Four of these make the square frame of a printing screen, 120 a year. A steel mesh at about 25 N/cm is glued under the frame, which is then slid by hand into guides 902 mm apart, where it rests on ledges 26 wide under two of its sides. Above the mesh the guides leave 47 of height; a raised blade also passes 46 above it, and its ends can dip 4.4. The mesh needs at least 800 free between the sides. Screens are washed in solvent.

The frame must be light and stiff and stand washing, so it is 6063-T6 square tube, 40 × 40 × 2, sawn at 45° at both ends and welded at the corners. Each piece is 900 long outside and 820 inside, which leaves 1 mm of play in each guide.

The height is limited by the blade: 46 − 4.4 = 41.6 mm. A 40 mm tube passes with 1.6 to spare; the next common size, 50, would be hit.

The mesh pulls each side inward with 2.5 N/mm. Over 860 mm between corners it bows 2.5 × 860⁴ / (384 × 69,000 × 69,400) = 0.7 mm, and the corners see 44 MPa of bending and 4 of thrust, under the 65 or so that welded 6063 keeps. The bow is the price of a light frame: mesh tension has to be set with the frame already bowed.

CAD program (build123d, mm):

```python
"""Screen tube."""

from functools import cache
from build123d import *

def both(half, middle=0):
    return (middle - half, middle + half)


SCREEN = 900
SCREEN_TUBE = 40
SCREEN_WALL = 2
CUT = Mode.SUBTRACT
WAY = {"+X": (1, 0, 0), "-X": (-1, 0, 0), "+Y": (0, 1, 0), "-Y": (0, -1, 0), "+Z": (0, 0, 1), "-Z": (0, 0, -1)}


def face_plane(axis, level):
    return {"X": Plane.YZ.offset(level), "Y": Plane.XZ.offset(-level), "Z": Plane.XY.offset(level)}[axis]


def push(sketch, axis, span, mode):
    extrude(sketch, amount=abs(span[1] - span[0]), dir=WAY["+" + axis], mode=mode)


def pad(size, radius, axis, span, spots=((0, 0),), mode=Mode.ADD):
    """Rectangles with round corners, or slots, extruded along an axis."""
    with BuildSketch(face_plane(axis, min(span))) as outline:
        with Locations(*spots):
            if 2 * radius < min(size):
                RectangleRounded(*size, radius)
            else:
                SlotOverall(max(size), min(size), rotation=90 * (size[1] > size[0]))
    push(outline.sketch, axis, span, mode)


def prism(corners, axis, span, mode=Mode.ADD):
    """An outline extruded along an axis; a third number at a corner is its radius."""
    with BuildSketch(face_plane(axis, min(span))) as outline:
        Polygon(*(c[:2] for c in corners), align=None)
        for u, v, radius in (c for c in corners if len(c) == 3):
            fillet(outline.vertices().sort_by_distance((u, v, 0))[0], radius)
    push(outline.sketch, axis, span, mode)


def square_tube(size, wall, axis, length):
    pad(size, 2 * wall, axis, both(length / 2))
    pad([s - 2 * wall for s in size], wall, axis, both(length / 2), mode=CUT)


@cache
def make_screen_tube():
    half = SCREEN_TUBE / 2
    with BuildPart() as p:
        square_tube((SCREEN_TUBE, SCREEN_TUBE), SCREEN_WALL, "X", SCREEN)
        prism([(-SCREEN / 2, -half), (SCREEN / 2, -half), (SCREEN / 2 - SCREEN_TUBE, half), (SCREEN_TUBE - SCREEN / 2, half)], "Z", both(half), Mode.INTERSECT)
    return p.part


result = make_screen_tube()
```
